- Frames and secures the drive camera in the front face of a robot's turret.
- Datum: the camera's axis and the turret's front face.
- The camera is a 44 mm cylinder, glued into a close bore and flush with the face. Its flat rim runs from 18 to 22 mm radius; inside that, the window lies further back and must stay clear.
- The face has six M2.5 threads, 7 mm deep, on a 54 mm circle.
- Room: a lamp's rim begins 33 mm above the axis.
- The picture must not be cut off at its edges.
- Exposed to rain, hosing and knocks. One to a robot, 30 a year.

A ring that overlaps the camera's rim keeps it in its bore even if the adhesive lets go. The hole is 38 mm at the back, so it covers 3 mm of the 4 mm rim and leaves the window free.

From there it opens at 45 degrees to 46 mm at the front, which keeps the ring's own thickness out of the picture. The ring is 4 mm thick and stands proud of the camera, so a flat object strikes the ring or its screws and not the window.

Outside it measures 62 mm. That leaves 4 mm beyond the screw circle and 2 mm to the lamp. The front edge has a 1 mm bevel. Six 2.9 mm holes take M2.5 cap screws.

It is turned from aluminium 6061-T6 bar in two chuckings, and the holes are drilled on the mill.

CAD program (FreeCAD, mm):

```python
"""Bezel."""

import math
import FreeCAD as App
import Part
from FreeCAD import Vector

CLEARANCE = {2.5: 2.9, 3: 3.4, 4: 4.5, 5: 5.5, 6: 6.6, 8: 9}
EYE_D = 44


def polar(r, angle, centre=(0, 0)):
    return centre[0] + r * math.cos(math.radians(angle)), centre[1] + r * math.sin(math.radians(angle))


def ring_of(pcd, count, start=0, centre=(0, 0)):
    return [polar(pcd / 2, start + 360 * k / count, centre) for k in range(count)]


def turn(profile):
    """Revolves (radius, z) corners about z."""
    points = [Vector(r, 0, z) for r, z in profile]
    face = Part.Face(Part.makePolygon(points + points[:1]))
    return face.revolve(Vector(0, 0, 0), Vector(0, 0, 1), 360)


bezel = turn([(EYE_D / 2 - 3, 0), (EYE_D / 2 + 9, 0), (EYE_D / 2 + 9, 3), (EYE_D / 2 + 8, 4), (EYE_D / 2 + 1, 4)])
holes = [Part.makeCylinder(CLEARANCE[2.5] / 2, 4, Vector(x, y, 0)) for x, y in ring_of(EYE_D + 10, 6)]

result = bezel.cut(holes)
Part.show(result)
```
